Where a round sensor lead, 6 mm thick, leaves a motor's plastic cap, this part must keep water out to IP67 and hold the lead when someone tugs it from outside. The hole's outer mouth is the datum: the hole is 8.75 mm across there and narrows to 8.6 mm where it meets the cap's inside wall, which is curved and lies 6.7 mm in on the hole's axis and 7.2 mm in at 5 mm to either side, and the part is fitted from inside the cap. It sees up to about 90 °C and no motion once fitted, and the line uses 20,000 a year.

Sealing a lead in a tapered plastic hole calls for rubber under squeeze. The bush is moulded in nitrile, 9.3 mm outside and 6 mm in the bore. The hole presses its 1.65 mm wall down by 17% near the mouth and 21% at the inner end, so it seals along its length despite the taper.

The bush is bonded to the lead. Its inner end has a collar 10.6 mm across and 1.2 mm thick, which laps the hole by 1 mm all round. A tug on the lead pulls two sides of this collar against the cap's curved wall, and the seal doesn't have to hold by friction alone.

The body is 7.15 mm long and ends just inside the mouth. Its last 0.7 mm tapers by 0.4 mm a side, so that it enters the tight hole from inside. The mould parts at the collar.

The part in CadQuery (millimetres):

```python
"""Encoder lead bush. Bonded on the encoder lead and squeezed in the cap's hole, here called the spout; its collar takes a pull on the lead.

z = 0 is the collar's face toward the hole, 7.35 inside the hole's outer mouth, and z runs out toward the mouth.
SPOUT_X and BUSH_COLLAR_X are the distances of the mouth and of that face from the motor's axis.
"""

import cadquery as cq

LEAD_IN = 0.4
SPOUT_X = 31.5
SPOUT_BORE = 8.6
BUSH_COLLAR_D, BUSH_COLLAR_T, BUSH_COLLAR_X = 10.6, 1.2, 24.15
SIGNAL_D = 6
SQUEEZE = 0.35  # a side, where the hole is 8.6; the bush is drawn at its free size


r, c, long = SPOUT_BORE / 2 + SQUEEZE, 2 * SQUEEZE, SPOUT_X - BUSH_COLLAR_X - 0.2
bush = (
    cq.Workplane("XZ")
    .polyline([(SIGNAL_D / 2, -BUSH_COLLAR_T), (BUSH_COLLAR_D / 2, -BUSH_COLLAR_T), (BUSH_COLLAR_D / 2, 0), (r, 0), (r, long - c), (r - LEAD_IN, long), (SIGNAL_D / 2, long)])
    .close()
    .revolve(360, (0, 0, 0), (0, 1, 0))
)

result = bush
```
